The driver of a fork truck opens a hopper's latch by pulling a cable. This lever turns his pull into rotation of the latch's pin.

Take the pin's axis as height zero and the hopper's centre plane as zero sideways.
- The 24 mm pin runs across the hopper and offers a free end from 110 to 131 mm left. The lever is welded on there.
- The cable's end loop needs a 12 mm eye, 566 mm above the pin and 349 mm left.
- The chute's back wall is 50 mm ahead of the pin.
- Nothing may stand more than 700 mm above the pin.

The pull is rearward, up to 250 N, and the lever swings back 30 degrees. It stands in the weather. 600 a year; no press tools.

The eye lies 218 mm further out than the pin's end, so the lever needs a sidestep. Welding up a crank would cost time; two 45-degree bends in one flat bar shape do it on the press brake.

I use 10 mm mild steel, 50 mm wide, with the width in line with the pull. At the foot the pull bends it with 250 N x 0.566 m = 141 Nm, or 34 MPa. The sidestep also twists it with 58 Nm, about 40 MPa. Both are low, which leaves stiffness for a lever that people will grab.

The foot stays straight for 150 mm above the pin. The bends have a 14 mm inside radius. The top narrows to 33 mm at the eye and ends at 588 mm, its corners rounded to a 14 mm radius. The bore is 24.4 mm, so the lever slides onto the pin before welding; powder coat follows.

The model, in CadQuery:

```python
"""Hand lever. Joggled sideways, clear of the latch; y runs up from its pin, z left from the foot's inner face, which lies 114 mm left of the hopper's centre plane."""

from math import cos, radians, sin
import cadquery as cq

WELD_PLAY = 0.4
PIN_D = 24
LEVER_L = 588
LEVER_TIP_X = 349
LEVER_TIP_R = 14
EYE_D = 12
LEVER_W, LEVER_T, LEVER_R, LEVER_X, LEVER_FOOT, JOGGLE = 50, 10, 14, 119, 150, 45
EYE_RISE = LEVER_L - 22

half, r, turn = LEVER_W / 2, LEVER_R + LEVER_T / 2, radians(JOGGLE)
slant = (LEVER_TIP_X - LEVER_X - 2 * r * (1 - cos(turn))) / sin(turn)
top = LEVER_L - LEVER_FOOT - 2 * r * sin(turn) - slant * cos(turn)
rise = LEVER_TIP_X - LEVER_X
inner = (LEVER_R * sin(turn), LEVER_R * (1 - cos(turn)))
outer = ((LEVER_R + LEVER_T) * sin(turn), (LEVER_R + LEVER_T) * (1 - cos(turn)))

# The joggled sheet, seen from the side and overlong at both ends
sheet = (
    cq.Workplane("YZ")
    .moveTo(-LEVER_W, 0)
    .lineTo(LEVER_FOOT, 0)
    .tangentArcPoint(outer)
    .polarLine(slant, JOGGLE)
    .tangentArcPoint(inner)
    .lineTo(LEVER_L + LEVER_W, rise)
    .lineTo(LEVER_L + LEVER_W, rise + LEVER_T)
    .lineTo(LEVER_L - top, rise + LEVER_T)
    .tangentArcPoint((-outer[0], -outer[1]))
    .polarLine(slant, JOGGLE + 180)
    .tangentArcPoint((-inner[0], -inner[1]))
    .lineTo(-LEVER_W, LEVER_T)
    .close()
    .extrude(LEVER_W, both=True)
)

# The outline from the front, with the pin hole and the eye
outline = (
    cq.Workplane("XY")
    .moveTo(-half, 0)
    .lineTo(-half, LEVER_L - 90)
    .lineTo(-LEVER_TIP_R, LEVER_L)
    .lineTo(LEVER_TIP_R, LEVER_L)
    .lineTo(half, LEVER_L - 90)
    .lineTo(half, 0)
    .threePointArc((0, -half), (-half, 0))
    .close()
    .moveTo(0, 0)
    .circle((PIN_D + WELD_PLAY) / 2)
    .moveTo(0, EYE_RISE)
    .circle(EYE_D / 2)
    .extrude(LEVER_TIP_X)
    .edges("|Z")
    .edges(">Y")
    .fillet(LEVER_TIP_R)
)

result = sheet.intersect(outline)
```
